- Second barrier between 400 V wiring and the earthed metal back of a rack power strip, should a wire's insulation be damaged.
- Datum: the centre of an M4 earth stud in that back; up is positive.
- Two standoffs, 4.2 across, at ±11, 23 up, carry a terminal block that spans 11 to 35 up.
- Loose wires run from about 57 below the stud to the block, and the supply cord's live cores from 58 up down to it.
- Two ribs, 47.6 apart, stand just off the back, which is free between them from 100 below to 60 up.
- A toothed washer, 8 across, must bite bare metal round the stud.
- Laid by hand through an open front, before any wiring.
- -5 to 45 °C, flame class V0.
- One a strip: 20,000 a year.

A flat sheet does this job, so I die-cut it from self-adhesive PC V0 film, 0.4 mm thick. It needs no fasteners, which would only add metal near the wires.

At 42 mm wide it leaves 2.8 mm a side to the ribs, enough to lay it by hand. It is 116 mm long and centred on the stud, so it reaches 58 mm each way: down past the start of the loose wires, and up to where the cord's live cores start, 2 mm short of the free back's end. A film of 100 mm, laid from 57 mm below the stud, would end 43 mm above it and leave 15 mm of the back bare behind those cores.

A hole of 10 mm clears the stud, and two of 4.8 mm fit round the standoffs. Round the stud that leaves 1 mm all round the toothed washer, so it bites metal and not film only if the film is laid true to 1 mm. The standoffs guide the hand to that: their holes' 0.3 mm of play holds the film to within 0.7 mm at the stud, and the other 0.3 mm covers the washer's own play of 0.15 mm. Holes of 10 mm there would have 2.9 mm of play and let film under the washer. The narrowest web, from a standoff's hole to the edge, is 7.6 mm, and the corners are rounded to 3 mm so they don't lift.

CAD program (CadQuery, mm):

```python
"""Liner. The origin is the middle of its sticky face, at the earth stud's centre; Y points up, Z to the open front."""

import cadquery as cq

LENGTH = 1506
STUD_Z, TERMINAL_Z = LENGTH - 73, LENGTH - 50  # earth stud and middle of the terminal block, up from the strip's lower end
LINER_W, LINER_L, LINER_T, LINER_HOLE = 42, 116, 0.4, 10  # behind the terminal block, the feeds and the cord's cores
LINER_GUIDE = 4.8  # holes round the 4.2 mm standoffs, which keep the film out from under the stud's toothed washer
LINER_Z, FILM_R = STUD_Z, 3
TERMINAL_PITCH = 11
STANDOFF_X = (-TERMINAL_PITCH, TERMINAL_PITCH)
LINER_GUIDES = [(x, TERMINAL_Z - LINER_Z) for x in STANDOFF_X]

result = (
    cq.Workplane("XY")
    .rect(LINER_W, LINER_L)
    .extrude(LINER_T)
    .edges("|Z")
    .fillet(FILM_R)
    .pushPoints([(0, STUD_Z - LINER_Z)])
    .circle(LINER_HOLE / 2)
    .cutThruAll()
    .pushPoints(LINER_GUIDES)
    .circle(LINER_GUIDE / 2)
    .cutThruAll()
)
```
